A folding camera quadcopter carries each rotor on an arm that swings on a vertical pivot. Datum: pivot axis; x toward the rotor, y left, z from the floor.

- Pivot: 5.2 mm pin, tapering to 5.0 at its top, between faces at z 27 and 35.4. Folds 135° clockwise from above.
- Stops: open, a wall end at x −5.6, y about 9; folded, a wall edge against the −y flank, 7.2 mm off centre, 22 mm out.
- Detent at (−2.2, 6.1): 3.5 mm ball on a 3.3 mm spring based at z 27.95, 10 N.
- Motor: seat at x 50.8, z 41; three M1.6 × 4 screws from below on an 11 mm circle. Its 18.8 mm foot has three notches of 3.6 mm radius, centred 9.4 mm from its axis at 60°, 180° and 300° from x; its 20.4 mm bell turns above z 45.3. Its three 0.85 mm leads, with an 8.2 × 2 mm plug, run inside, past the pivot on its −y side and out at the root.
- Leg cover below, a plate from z 27 to 28: 1.4 mm screws at x 13.4 and 50.8, bearing at z 29.3; its post, 11.3 mm wide, rises to z 39.8 beyond x 53.
- Thrust 1.5 N; reaction 19 N mm.
- 200,000 a year.

The arm must be light, hide three leads and hold a motor true, so it is one ABS injection moulding that opens straight. The beam is a channel, open below, 14.4 mm wide and 8.2 deep with 0.9 mm walls. Thrust bends it with only 1.5 × 50.8 = 76 N mm.

An open channel twists easily, so crossed ribs join its walls. They end at z 29.3, which leaves the leads a way beneath them.

At the root a tube, bored with the pin's taper and 0.2 mm wider, turns on the pivot. A heel on the +y side reaches the open stop, and a solid block in it holds the ball and spring in a socket open at the top. The plain flank serves as the folded stop.

The motor sits on a 1.2 mm deck inside a round pod, so its 4 mm screws enter the base by 2.8 mm. A 9.6 × 2.8 mm slot passes the plug. Two 2.4 mm holes at x 53.8, y ±8 let air through. They lie under the notches in the motor's foot, so each keeps its whole 4.5 mm² open; 3.8 mm holes straight beside the motor's axis, at y ±7.6, would keep only 1.4 mm² each, as the foot would cover about seven eighths of them. Under the deck a shallow socket takes the leg's post.

The model, in build123d:

```python
"""Arm B. Front right and rear left. Drawn with y reversed, its heel toward -y, and mirrored in the last line."""

import math
from functools import cache
from build123d import *

WALL = 0.9
SMALL_WALL = 1.0
RIB = 0.9
PLAY = 0.2  # between mouldings that move on each other
SEAM_GAP = 0.1  # where one shell is let into another
DRAFT = 1.0
CORE_DRAFT = 0.6  # on ribs, bosses and bores
COVE = 0.45  # radius of inside corners
SMALL = dict(d=1.4, pilot=1.1, clear=1.6, well=3.1, boss=3.2)
ARM_LENGTH = 50.8
ARM_Z, ARM_TOP, ARM_HALF, ARM_BEVEL = 27, 35.2, 7.2, 1
HEEL_U, HEEL_V = -5.5, -9.7  # the heel stops the open arm on the end of the stub's wall
PIVOT_D = 5.0
PIVOT_TOP = 36
BALL_D = 3.5
DETENT_R = 6.5
DETENT_ANGLE = 250
SPRING_Z = ARM_Z + 0.95
POD_D, POD_TOP, POD_DRAFT, POD_EDGE, MOTOR_Z, MOTOR_DECK = 23.3, 44.8, 1.6, 0.5, 41, 1.2
BRACE_PITCH, BRACE_Z, ARM_COVE = 13.4, 29.3, 0.55  # crossed ribs in the arm; the leads pass under them
COVER_SCREWS = (BRACE_PITCH, ARM_LENGTH)
POST_U, POST_HALF, SOCKET_H = 2.25, 5.65, 2.5  # the leg runs on as a post, up to a socket under the motor
BELL_D = 20.4
MOTOR_PCD = 11  # three M1.6


def turned(u, v, angle, at=(0, 0)):
    c, s = math.cos(math.radians(angle)), math.sin(math.radians(angle))
    return at[0] + u * c - v * s, at[1] + u * s + v * c


def slope(angle):
    return math.tan(math.radians(angle))


def oblong(x0, x1, y0, y1, r=0):
    return [(x0, y0, r), (x1, y0, r), (x1, y1, r), (x0, y1, r)]


def outline(corners, z=0, inset=0):
    """A closed wire at height z through corners (x, y, radius), moved inward by inset."""
    if sum(a[0] * b[1] - a[1] * b[0] for a, b in zip(corners, corners[1:] + corners[:1])) < 0:
        corners = corners[::-1]
    points, bends, edges = [Vector(x, y, z) for x, y, _ in corners], [], []
    ways = [(b - a).normalized() for a, b in zip(points, points[1:] + points[:1])]
    for k, (point, (_, _, r)) in enumerate(zip(points, corners)):
        a, b = ways[k - 1], ways[k]
        half = math.atan2(a.cross(b).Z, a.dot(b)) / 2
        inward, side = Vector(-a.Y - b.Y, a.X + b.X).normalized(), math.copysign(1, half)
        point, r = point + inward * inset / math.cos(half), r and max(r - side * inset, 0.3)
        run = r * abs(math.tan(half))
        bends.append((point - a * run, point + inward * side * r * (1 / math.cos(half) - 1), point + b * run))
    for bend, following in zip(bends, bends[1:] + bends[:1]):
        if (bend[2] - bend[0]).length > 1e-6:
            edges.append(Edge.make_three_point_arc(*bend))
        if (following[0] - bend[2]).length > 1e-6:
            edges.append(Edge.make_line(bend[2], following[0]))
    return Wire(edges)


def tapered(corners, root, tip, draft=DRAFT, inset=0):
    """A solid with that outline at height root, narrowing by the draft toward height tip."""
    face, way = Face(outline(corners, 0, inset)), Vector(0, 0, abs(tip - root))
    solid = Solid.extrude_taper(face, way, draft) if draft else Solid.extrude(face, way)
    return Pos(0, 0, root) * (solid if tip > root else solid.mirror(Plane.XY))


def slab(x0, x1, y0, y1, z0, z1):
    return Solid.make_box(abs(x1 - x0), abs(y1 - y0), abs(z1 - z0), Plane((min(x0, x1), min(y0, y1), min(z0, z1))))


def peg(x, y, d, root, tip, draft=CORE_DRAFT):
    """A round boss or core pin of diameter d at its tip, growing by the draft toward its root."""
    plane, length = Plane((x, y, root), z_dir=(0, 0, tip - root)), abs(tip - root)
    return Solid.make_cone(d / 2 + length * slope(draft), d / 2, length, plane) if draft else Solid.make_cylinder(d / 2, length, plane)


def pilot(screw, x, y, mouth, floor):
    """The core hole for a screw, with its lead-in."""
    way = math.copysign(0.3, floor - mouth)
    return peg(x, y, screw["pilot"], mouth, floor, 0) + peg(x, y, screw["pilot"], mouth - way / 3, mouth + way, 40)


def edges_at(solid, z):
    return [e for e in solid.edges() if abs(e.bounding_box().min.Z - z) < 1e-3 and abs(e.bounding_box().max.Z - z) < 1e-3]


def eased(solid, z, r):
    """Rounds the edges that lie at height z."""
    return solid.fillet(r, edges_at(solid, z)) if r > 0.25 else solid


def corners_of(solid, way, *features):
    """The sharp outside (+1) or inside (-1) corners of a solid: all of them, or those round these features of it."""
    sides, boxes = {}, [feature.bounding_box() for feature in features]
    for face in solid.faces():
        for edge in face.edges():
            sides.setdefault(edge, []).append(face)
    near = lambda point: not boxes or any(all(low - 0.01 < at < high + 0.01 for low, at, high in zip(box.min, point, box.max)) for box in boxes)
    turn = lambda edge, a, b: a.normal_at(edge @ 0.5).cross(b.normal_at(edge @ 0.5)).dot(edge % 0.5)
    return [edge for edge, faces in sides.items() if len(faces) == 2 and near(edge @ 0.5) and way * turn(edge, *faces) > 0.3]


def coved(solid, *features):
    """The solid with its inside corners rounded, or with these features joined to it and rounded into it."""
    solid = solid.fuse(*features) if features else solid
    return solid.fillet(COVE, corners_of(solid, -1, *features))


def footed(feature, z):
    """A rib or boss whose root is rounded into the flat wall at height z."""
    box = feature.bounding_box()
    wall = slab(box.min.X - 1, box.max.X + 1, box.min.Y - 1, box.max.Y + 1, z, z + math.copysign(WALL, z - box.center().Z))
    return coved(wall + feature) - wall


ARM_PLAN = [(ARM_LENGTH, -ARM_HALF, 0), (ARM_LENGTH, ARM_HALF, 0), (-ARM_HALF, ARM_HALF, ARM_HALF), (-ARM_HALF, -ARM_HALF, ARM_HALF - 0.1)]
HEEL = [(HEEL_U, -3, 0), (HEEL_U, HEEL_V, 0.3), (2, HEEL_V + 0.6, 5), (16, 2 - ARM_HALF, 0), (16, -3, 0)]
BALL_AT = turned(DETENT_R, 0, DETENT_ANGLE)
MOTOR_HOLES = [turned(MOTOR_PCD / 2, 0, angle) for angle in (0, 120, 240)]
LEAD_R, LEAD_EXIT, LEAD_TOP = 7.6, 128, 29.4  # where the leads drop through the motor's deck, and leave the arm's root
AIR_HOLES, AIR_D = [(3, 8), (3, -8)], 2.4  # from the motor's axis, under the notches in its foot


def pod(inset, z0, z1):
    return peg(ARM_LENGTH, 0, POD_D - 2 * inset - 2 * (z1 - ARM_Z) * slope(POD_DRAFT), z0, z1, POD_DRAFT)


@cache
def arm_form(inset):
    """Beam with its root and heel, and the pod up to its rim, or with an inset up to the motor's deck."""
    beam = tapered(ARM_PLAN, ARM_Z - inset, ARM_TOP - inset, DRAFT, inset - inset * slope(DRAFT))
    beam = beam.chamfer(ARM_BEVEL - 0.6 * inset, None, edges_at(beam, ARM_TOP - inset))
    if not inset:
        beam += tapered(HEEL, ARM_Z, ARM_TOP)
    return beam + (pod(inset, ARM_Z - inset, MOTOR_Z - MOTOR_DECK * inset / WALL) if inset else eased(pod(0, ARM_Z, POD_TOP), POD_TOP, POD_EDGE))


def heel_pocket(grow=0):
    corners = [(0.8, HEEL_V + 1.6, 0.8), (4, HEEL_V + 2.2, 0.8), (4, -5, 0.8), (0.8, -5, 0.8)]
    return eased(tapered(corners, ARM_Z - 1, ARM_TOP - WALL + grow, DRAFT, -grow), ARM_TOP - WALL + grow, COVE)


def ball_socket(grow=0):
    return peg(*BALL_AT, BALL_D + 2 * grow, ARM_TOP + 1, SPRING_Z - grow)


def lead_exit():
    return Rot(0, 0, LEAD_EXIT) * tapered(oblong(4.6, 10, -3.2, 3.2), ARM_Z - 1, LEAD_TOP)


def post_plan(grow):
    return oblong(ARM_LENGTH + POST_U - grow, ARM_LENGTH + POD_D, -POST_HALF - grow, POST_HALF + grow, 1.8 + grow)


def channel_plan():
    """The beam's open underside, round the bearing tube and the block for the ball's socket."""
    with BuildSketch() as plan:
        add(Face(outline(ARM_PLAN, 0, WALL)))
        Circle(PIVOT_D / 2 + 1.2, mode=Mode.SUBTRACT)
        add(Face(outline(oblong(-ARM_HALF, 0.6, HEEL_V, -2.4))), mode=Mode.SUBTRACT)
    return plan.face()


def brace_rooms():
    """The rooms between the crossed ribs that keep the open beam from twisting, the pod's wall across it, and the webs from the bearing tube to the root's wall."""
    half, step, thin = ARM_HALF - 0.75, BRACE_PITCH / 2, 2 * (BRACE_Z - ARM_Z) * slope(DRAFT)
    rays = [((k * BRACE_PITCH, 0), (way * step, v), RIB) for k, way in ((1, -1), (1, 1), (2, -1), (2, 1), (3, -1)) for v in (half, -half)]
    rays += [((0, 0), (-half, 0), RIB), *(((0, 0), (step, v), 1.6 * RIB) for v in (half, -half))]
    with BuildSketch() as plan:
        add(channel_plan())
        for start, way, thickness in rays:
            with Locations(start):
                Rectangle(math.hypot(*way), thickness - thin, math.degrees(math.atan2(way[1], way[0])), align=(Align.MIN, Align.CENTER), mode=Mode.SUBTRACT)
        for u, d in ((COVER_SCREWS[0], SMALL["boss"]), (ARM_LENGTH, POD_D - 0.3)):
            with Locations((u, 0)):
                Circle(d / 2, mode=Mode.SUBTRACT)
    rooms = [Pos(0, 0, ARM_Z) * Solid.extrude_taper(face, (0, 0, ARM_TOP - WALL - ARM_Z), DRAFT) for face in plan.faces()]
    rounded = lambda edge: edge.center().Z > (ARM_Z + 1 if edge.center().X > HEEL_U else ARM_TOP - WALL - 0.1)
    return [room.fillet(ARM_COVE, [edge for edge in corners_of(room, 1) if rounded(edge)]) for room in rooms]


hand = -1

deck = MOTOR_Z - MOTOR_DECK
with BuildPart() as part:
    add(arm_form(0))
    # all that follows lies inside
    add([Pos(0, 0, ARM_Z) * Solid.extrude_taper(channel_plan(), (0, 0, BRACE_Z - ARM_Z), DRAFT), *brace_rooms(), heel_pocket()], mode=Mode.SUBTRACT)
    add([eased(pod(WALL, ARM_Z - 1, deck), deck, COVE), eased(peg(ARM_LENGTH, 0, BELL_D - 0.2, POD_TOP + 1, MOTOR_Z), MOTOR_Z, COVE)], mode=Mode.SUBTRACT)
    # a rest and a boss for the cover, the post's socket, the pivot's bore, the ball's socket, motor holes and ways for the leads
    add([peg(2 * BRACE_PITCH, 0, 1.2, BRACE_Z, ARM_Z + SMALL_WALL), footed(peg(ARM_LENGTH, 0, SMALL["boss"], deck + WALL / 2, BRACE_Z), deck)])
    socket = footed(tapered(post_plan(SEAM_GAP + WALL), deck + WALL / 2, deck - SOCKET_H, CORE_DRAFT), deck)
    add((socket - tapered(post_plan(SEAM_GAP), deck + WALL, deck - 3, -CORE_DRAFT)) & pod(WALL / 2, ARM_Z, MOTOR_Z))
    add([peg(0, 0, PIVOT_D + PLAY, ARM_Z - 1, PIVOT_TOP), peg(0, 0, PIVOT_D + 0.3, ARM_Z - 0.1, ARM_Z + 0.4, 40),
         *(pilot(SMALL, u, 0, BRACE_Z, ARM_TOP - WALL) for u in COVER_SCREWS), ball_socket(), peg(*BALL_AT, BALL_D, ARM_TOP + 0.1, ARM_TOP - 0.4, 40)], mode=Mode.SUBTRACT)
    add([lead_exit(), peg(ARM_LENGTH, 0, 4.2, MOTOR_Z + 1, MOTOR_Z - 0.3)], mode=Mode.SUBTRACT)  # the recess clears the shaft's end
    with BuildSketch(Plane.XY.offset(deck - COVE)), Locations((ARM_LENGTH, 0)):
        with Locations(*MOTOR_HOLES):
            Circle(0.9)
        with Locations((-LEAD_R, 0)):
            SlotOverall(9.6, 2.8, rotation=90)  # passes the motor's plug
        with Locations(*AIR_HOLES):
            Circle(AIR_D / 2)  # these let air through the motor
    extrude(amount=MOTOR_DECK + 2 * COVE, mode=Mode.SUBTRACT)

result = part.part if hand > 0 else mirror(part.part, Plane.XZ)
```
